- Carries one drive wheel of a 1.55 kg robot and turns it. 200,000 a year.
- Datum: the outer face of the inner bush; distances run outward.
- Bushes: sintered bronze, bore 4 mm, from −4 to 0 and from 8.9 to 12.9. A wall with a 3 mm hole closes the inner one at −4.
- Between them sits a plastic gear, from 0.15 to 8.75, with a bore of 4.4 at its tightest.
- Plastic wheel hub: from 15 outward, with a blind bore of 3.55, 10.5 deep. The wheel's middle is at 23.
- Order: gear on the axle, axle into the inner bush, outer bush over it, wheel last. An anvil through the 3 mm hole backs the axle.
- Worst load: the whole robot, 15.2 N, on this wheel, with 0.2 N·m.
- Indoors; the outer end meets damp dust.

Gear, outer bush and wheel go on from the outer end, so the diameters must let each of them pass. The wheel seat is 3.6 mm and the journals are 3.94, so the outer bush slides over the seat to its journal. Only the gear seat is thicker, at 4.5, and the gear's bore clears the journal on the way.

Both seats are knurled, which carries torque into plastic without keys or flats. The wheel seat is 10.5 long and stops on the floor of the hub's bore.

The wheel's middle lies 10.1 mm outside the outer bush. Bending there is 15.2 × 10.1 = 154 N·mm, or 26 MPa on 3.94 mm; the thinner wheel seat sees about as much where it enters the hub. Soft C10C is ample. It also suits cold heading from wire, which forms the steps without chips and far faster than turning at this number. Nickel plating keeps rust away. The inner end stops 0.4 mm short of the wall, so it doesn't rub.

The model, in CadQuery:

```python
"""Axle. Knurled under the gear and under the wheel; the knurls are drawn smooth. z runs outward, and the brief's datum lies at z = 2."""

import cadquery as cq

WALL = 2
GEAR_LENGTH = 9.2
GEAR_PLAY = 0.15
GEAR_STEP = 0.6
GEAR_ROOM = GEAR_LENGTH + 2 * GEAR_PLAY
WHEEL_Y = 111
WHEEL_WIDTH = 16
CASE_Y = 86
CASE_DEPTH = WALL + GEAR_ROOM
AXLE_D, AXLE_GEAR_D, AXLE_WHEEL_D, AXLE_SEAT = 4, 4.5, 3.6, 10.5
BUSH_LENGTH = 4

HUB_Z = WHEEL_Y - WHEEL_WIDTH / 2 - CASE_Y
AXLE_GEAR_SEAT, AXLE_WHEEL_SEAT = (WALL + 0.7, CASE_DEPTH - GEAR_STEP - 0.7), (HUB_Z, HUB_Z + AXLE_SEAT)
AXLE_PROFILE = [(0, WALL - BUSH_LENGTH + 0.4), (AXLE_D / 2 - 0.3, WALL - BUSH_LENGTH + 0.4), (AXLE_D / 2 - 0.03, WALL - BUSH_LENGTH + 0.7), (AXLE_D / 2 - 0.03, AXLE_GEAR_SEAT[0] - 0.4),
                (AXLE_GEAR_D / 2, AXLE_GEAR_SEAT[0]), (AXLE_GEAR_D / 2, AXLE_GEAR_SEAT[1]), (AXLE_D / 2 - 0.03, AXLE_GEAR_SEAT[1] + 0.4), (AXLE_D / 2 - 0.03, HUB_Z - 0.3),
                (AXLE_WHEEL_D / 2, HUB_Z), (AXLE_WHEEL_D / 2, AXLE_WHEEL_SEAT[1] - 0.5), (AXLE_WHEEL_D / 2 - 0.3, AXLE_WHEEL_SEAT[1]), (0, AXLE_WHEEL_SEAT[1])]

axle = cq.Workplane("XZ").polyline(AXLE_PROFILE).close().revolve(360, (0, 0), (0, 1))

result = axle
```
